The base stands a 36 kg robot arm on its stand and holds the upright drive that turns everything above. Datum: centre of the underside, x forward, z up.

- Stand: four M10 on a 160 mm square; two 6 mm pins at (60, ±88).
- Drive: 86 mm spigot, flange face at z = 81, eight M6 from below on a 100 mm circle, a 4 mm pin at radius 50, 145°.
- Round the drive, on the same level: a cable liner 183 across, its rim flared to 195 at z = 201, three M3 on 136 mm at 0° and ±105°.
- Turret: 220 across, turning from z = 206. Its lug hits an M12 screw head, 18 across, at x = −121, with about 23 kN. At the turret's zero angle a 6 mm gauge pin enters a notch in each rim, at −90°.
- Rear panel, 110 × 108: face at x = −138, four M4 at 96 × 94 about z = 67. Its cables rise past the drive's seat.
- Floor cover: six M4 on 164 mm.
- An M4 earth screw inside.
- Loads: 320 N m tilting, 250 N m about z.
- Indoors, IP40; 1,000 a year.

The base is a housing, a foot and a drive seat in one, so I cast it in A356 in sand, with a core that leaves through the top, bottom and rear. The main milled faces have 2.5 mm of stock or more.

The barrel is 198 mm outside with 6 mm walls, which leaves 1.5 mm round the liner, and about 1.1 mm where its rim begins to flare. It flares to 218 mm under the turret.

A 10 mm web at z = 71 to 81 carries the drive. Tilting puts 4 × 320 / (8 × 0.1) = 1.6 kN on the worst M6. The cables pass through an opening at the web's rear. Where the connector box opens the barrel, the web runs on round both corners of the wall, with fillets of 9 and 5 mm, so the load doesn't end at a sharp edge.

The foot is 200 mm square, milled to 17 mm under the bolts. The stop screw's head sits 35 mm deep, so that the recess wall takes the blow off the thread. A standard screw's head, sunk 3 mm, wouldn't do: 23 kN on 18 × 3 mm is 426 MPa, and A356-T6 yields at about 200 MPa. The turret also hits the head about 5 mm above the rim, which tips the screw and loads the wall's top edge most. At 35 mm that edge takes 23 kN / (18 × 35) × (1 + 6 × 22.5 / 35) = 177 MPa with no help from the thread. This needs a close fit, for with 0.2 mm of play the head would tip and bear on the wall's ends alone: the recess is bored to 18 H7.

The lug round the recess is 50 mm wide and reaches down to z = 157, which leaves 16 mm of wall on the sides that take the blow, and 13 mm of thread. Its end is milled flush with the rear face, 8 mm outside the recess. It is the casting's thickest spot, so the foundry sets a chill against it to keep pores out of that wall. The stop screw's designer is asked for a turned M12 screw of quenched and tempered 42CrMo4, with 13 mm of thread and a head of 18 g6, 44 mm tall, whose top stands 9 mm above the rim.

CAD program (CadQuery, mm):

```python
"""Base."""

import math
import cadquery as cq

PITCH = {2.5: 0.45, 3: 0.5, 4: 0.7, 5: 0.8, 6: 1, 8: 1.25, 10: 1.5, 12: 1.75}
CLEAR = {2.5: 2.9, 3: 3.4, 4: 4.5, 5: 5.5, 6: 6.6, 10: 11}
DRAFT = 1.2  # degrees, on castings and mouldings
SLOPE = math.tan(math.radians(DRAFT))
LEAD_IN = 0.4
STOCK = 2.5  # on the castings' machined faces


def polar(r, angle):
    return r * math.cos(math.radians(angle)), r * math.sin(math.radians(angle))


def bolt_circle(d, count, first=0):
    return [polar(d / 2, first + 360 * k / count) for k in range(count)]


def corners(du, dv, about=(0, 0)):
    return [(about[0] + a * du / 2, about[1] + b * dv / 2) for a, b in ((-1, -1), (1, -1), (1, 1), (-1, 1))]


def seat(way, level, spot):
    """A place on a face: its z points out of the face."""
    out = -1 if way[0] == "-" else 1
    if way[1] == "X":
        return cq.Plane((level, *spot), (0, 1, 0), (out, 0, 0)).location
    return cq.Plane((*spot, level), (1, 0, 0), (0, 0, out)).location


class Holes:
    """Like holes in the face that looks that way. kind: plain, flat, reamed, bored, tapped or tapped through."""

    def __init__(self, way, level, spots, d, depth, kind="plain"):
        self.way, self.level, self.spots = way, level, spots
        self.d, self.depth, self.kind = d, depth, kind

    @property
    def pilot(self):
        """Diameter and full depth of the drill that goes first."""
        if self.kind.startswith("tapped"):
            return round(self.d - PITCH[self.d] + 0.001, 1), self.depth + 2 * PITCH[self.d] * (self.kind != "tapped through")
        return (self.d - (0.2 if self.d > 4 else 0.1), self.depth + 1) if self.kind == "reamed" else (self.d, self.depth)


def zero_notch(level, radius, angle):
    """A slot between two spots, open through a link's edge at a seam: at the axis' mastering angle a gauge pin of 6 drops into the notches of both links."""
    return cq.Workplane("XY", origin=(0, 0, level)).center(*polar(radius + 3, angle)).slot2D(6 + 6, 6, angle).extrude(-5)


def oblong(u0, u1, v0, v1, r):
    return cq.Sketch().push([((u0 + u1) / 2, (v0 + v1) / 2)]).rect(u1 - u0, v1 - v0).reset().vertices().fillet(r).reset()


def polygon(points):
    """Corners (u, v), or (u, v, radius) where they are rounded."""
    sketch = cq.Sketch().polygon([p[:2] for p in [*points, points[0]]])
    for u, v, r in (p for p in points if any(p[2:])):
        sketch = sketch.reset().vertices(cq.selectors.NearestToPointSelector((u, v, 0))).fillet(r)
    return sketch.reset()


def pad(sketch, axis, start, end):
    """Extrudes a sketch between two levels of an axis."""
    return cq.Workplane("YZ" if axis == "X" else "XY").workplane(offset=start).placeSketch(sketch).extrude(end - start)


def spun(profile):
    """Revolves a closed profile of (diameter, level), or (diameter, level, radius), about z."""
    sketch = polygon([(p[0] / 2, *p[1:]) for p in profile])
    return cq.Workplane("XZ").placeSketch(sketch).revolve(360, (0, 0), (0, 1)).rotate((0, 0, 0), (0, 0, 1), 97)


def drill(*patterns):
    tools = []
    for h in patterns:
        d, deep = h.pilot
        outline = [(0, 0), *([(h.d + 2 * LEAD_IN, 0), (h.d, -LEAD_IN)] if h.kind == "bored" else [(h.d, 0)]), (h.d, -h.depth)]
        outline += [(d, -h.depth), (d, -deep), (0, -deep - 0.3 * d)] if deep > h.depth else [(0, -h.depth)]
        tool = spun(outline).val()
        tools += [tool.moved(seat(h.way, h.level, s)) for s in h.spots]
    return cq.Workplane("XY").newObject(tools)


SPLINE_PCD = 100
LINER_PCD = 136
HOUSING_END = -110
HOUSING_SPIGOT = 86
WEB = 10  # the cast web that carries a cartridge
HOUSING_PIN_ANGLE = 10
FOOT, FOOT_HEIGHT, FOOT_BOLTS = 200, 20, 160
BARREL_D, BASE_TOP_D, BASE_TOP, BASE_WALL = 198, 218, 205, 6
BOX_FACE, BOX_HALF, BOX_LOW, BOX_HIGH = -138, 56, 11, 123
BOX_MIDDLE = (0, (BOX_LOW + BOX_HIGH) / 2)
STOP_RADIUS, STOP_LUG_LOW, STOP_LUG_WIDTH = 121, 157, 50
J1_LEVEL = 191
BASE_WEB = J1_LEVEL + HOUSING_END
BASE_OPENING = 150
WEB_END = [(0, -46), (9, -46), (14, -WEB, 9), (34, -WEB), (34, 0), (12, 0, 5), (9, 24), (0, 24)]
WEB_END_SPOTS = [(-82, side * (BOX_HALF - 1)) for side in (-1, 1)]
foot_holes = Holes("-Z", 0, corners(FOOT_BOLTS, FOOT_BOLTS), CLEAR[10], FOOT_HEIGHT)
foot_bolt_seats = Holes("+Z", FOOT_HEIGHT + 5, corners(FOOT + 15, FOOT + 15), 100, 8, "flat")
foot_pin_holes = Holes("-Z", 0, [(60, -88), (60, 88)], 6, 8, "reamed")
bottom_recess = Holes("-Z", 0, [(0, 0)], 178, 5, "flat")
bottom_taps = Holes("-Z", bottom_recess.depth, bolt_circle(164, 6, 30), 4, 8, "tapped through")
base_web_bore = Holes("+Z", BASE_WEB, [(0, 0)], HOUSING_SPIGOT, WEB + STOCK, "bored")
base_web_seat = Holes("+Z", BASE_WEB + STOCK, [(0, 0)], 120, STOCK, "flat")
base_web_back = Holes("-Z", BASE_WEB - WEB - STOCK, [(0, 0)], 120, STOCK, "flat")
base_web_holes = Holes("-Z", BASE_WEB - WEB, bolt_circle(SPLINE_PCD, 8), CLEAR[6], WEB)
J1_FIXED_CLAMP = 135
J1_CLAMP_ANGLE = 125
base_web_pin = Holes("+Z", BASE_WEB, [polar(SPLINE_PCD / 2, J1_FIXED_CLAMP + HOUSING_PIN_ANGLE)], 4, 6, "reamed")
earth_tap = Holes("-Z", BASE_WEB - WEB, [polar(66, -J1_CLAMP_ANGLE)], 4, WEB, "tapped through")
base_liner_taps = Holes("-Z", BASE_WEB - WEB, [polar(LINER_PCD / 2, angle) for angle in (-105, 0, 105)], 3, WEB, "tapped through")
stop_seat = Holes("+Z", BASE_TOP, [(-STOP_RADIUS, 0)], 18, 35, "flat")  # H7, for a turned head of g6: its wall takes the blow off the thread
stop_tap = Holes("+Z", BASE_TOP - stop_seat.depth, stop_seat.spots, 12, BASE_TOP - stop_seat.depth - STOP_LUG_LOW, "tapped through")
base_notch = zero_notch(BASE_TOP, BASE_TOP_D / 2 - 1, -90)
box_taps = Holes("-X", BOX_FACE, corners(96, 94, BOX_MIDDLE), 4, 9, "tapped")


def base_outer():
    half, lean = FOOT / 2, SLOPE * FOOT / 4
    foot = (
        pad(polygon([(-FOOT, -7), (FOOT, -7), (FOOT, FOOT_HEIGHT - SLOPE * FOOT), (0, FOOT_HEIGHT), (-FOOT, FOOT_HEIGHT - SLOPE * FOOT)]), "X", -FOOT, FOOT)
        .union(spun([(0, 5), (BARREL_D + 60, 10), (BARREL_D + 0.6, FOOT_HEIGHT, 6), (BARREL_D - 2, FOOT_HEIGHT + 14), (0, FOOT_HEIGHT + 14)]), clean=False)
        .intersect(pad(polygon([(-half - lean, 0), (-half + lean, -half, 12), (half - lean, -half, 12), (half + lean, 0), (half - lean, half, 12), (-half + lean, half, 12)]), "Z", -7, BOX_HIGH), clean=False)
    )

    half, lean = STOP_LUG_WIDTH / 2, SLOPE * BOX_HALF
    flank = [(-STOP_RADIUS - half, half, half - 1), (8 - STOP_RADIUS, half, 16), (-86, 45)]  # it blends into the rim
    stop_lug = pad(polygon([*flank[::-1], *((x, -y, *r) for x, y, *r in flank)]), "Z", STOP_LUG_LOW - 1, BASE_TOP + 7).intersect(
        pad(polygon([(0, STOP_LUG_LOW), (BOX_HALF, STOP_LUG_LOW + lean), (BOX_HALF, BASE_TOP + 7), (-BOX_HALF, BASE_TOP + 7), (-BOX_HALF, STOP_LUG_LOW + lean)]), "X", -FOOT, 0),
        clean=False,
    )

    rear, front = [
        polygon([(0, BOX_LOW, 60), (BOX_HALF, BOX_LOW + lean, 7), (BOX_HALF, top - lean, 7), (0, top, 60), (-BOX_HALF, top - lean, 7), (-BOX_HALF, BOX_LOW + lean, 7)])
        for top in (BOX_HIGH, BOX_HIGH + 7)
    ]
    box = (
        cq.Workplane("YZ", origin=(BOX_FACE - 7, 0, 0))
        .placeSketch(rear, front.moved(cq.Location((0, 0, -70 - (BOX_FACE - 7)))))
        .loft(ruled=True)
    )

    return (
        spun([(0, -7), (BARREL_D, -7), (BARREL_D, BASE_TOP - 20, 24), (BASE_TOP_D, BASE_TOP - 5, 4), (BASE_TOP_D, BASE_TOP + 7), (0, BASE_TOP + 7)])
        .union(box)
        .edges(cq.selectors.BoxSelector((-105, -60, 5), (-75, 60, 140), boundingbox=True))
        .fillet(6)
        .union(foot)
        .union(stop_lug)
    )


def base_room():
    """With its core prints: top, bottom and rear."""
    inside, bore, pads, floor = BARREL_D - 2 * BASE_WALL, HOUSING_SPIGOT - 2 * STOCK, base_web_seat.d - 3, bottom_taps.level + bottom_taps.depth
    under = BASE_WEB - WEB
    room = (
        spun([(0, -30), (BASE_OPENING, -30), (BASE_OPENING, floor), (inside, floor, 4), (inside, under, 4), (pads, under), (pads, under - STOCK), (bore, under - STOCK),
              (bore, BASE_WEB + STOCK), (pads, BASE_WEB + STOCK), (pads, BASE_WEB), (inside, BASE_WEB, 4), (inside, BASE_TOP - 17, 20), (BASE_TOP_D - 16, BASE_TOP - 4),
              (BASE_TOP_D - 16, BASE_TOP + 30), (0, BASE_TOP + 30)])
        .union(pad(oblong(7 - BOX_HALF, BOX_HALF - 7, BOX_LOW + 8, BOX_HIGH - 8, 16), "X", BOX_FACE - 30, -76), clean=False)
        .union(pad(oblong(6 - BOX_HALF, BOX_HALF - 6, BOX_LOW + 7, BOX_HIGH - 4.5, 5), "X", BOX_FACE + 14, -75), clean=False)
    )
    for spot in WEB_END_SPOTS:
        room = room.cut(spun(WEB_END).translate((*spot, BASE_WEB)), clean=False)
    return room.union(pad(oblong(-105, -62, -42, 42, 8), "Z", under - 5, BASE_WEB + 5), clean=False)  # the harness passes the web here


machined = cq.Workplane("XY").box(FOOT - BOX_FACE, 2 * FOOT, BASE_TOP, centered=(False, True, False)).translate((BOX_FACE, 0, 0))

result = (
    base_outer()
    .cut(base_room())
    .intersect(machined, clean=False)
    .cut(drill(bottom_recess, base_web_seat, base_web_back, foot_bolt_seats, stop_seat), clean=False)
    .cut(drill(base_web_bore, base_web_holes, foot_holes, foot_pin_holes, bottom_taps, base_web_pin, earth_tap, base_liner_taps, stop_tap, box_taps), clean=False)
    .cut(base_notch, clean=False)
)
```
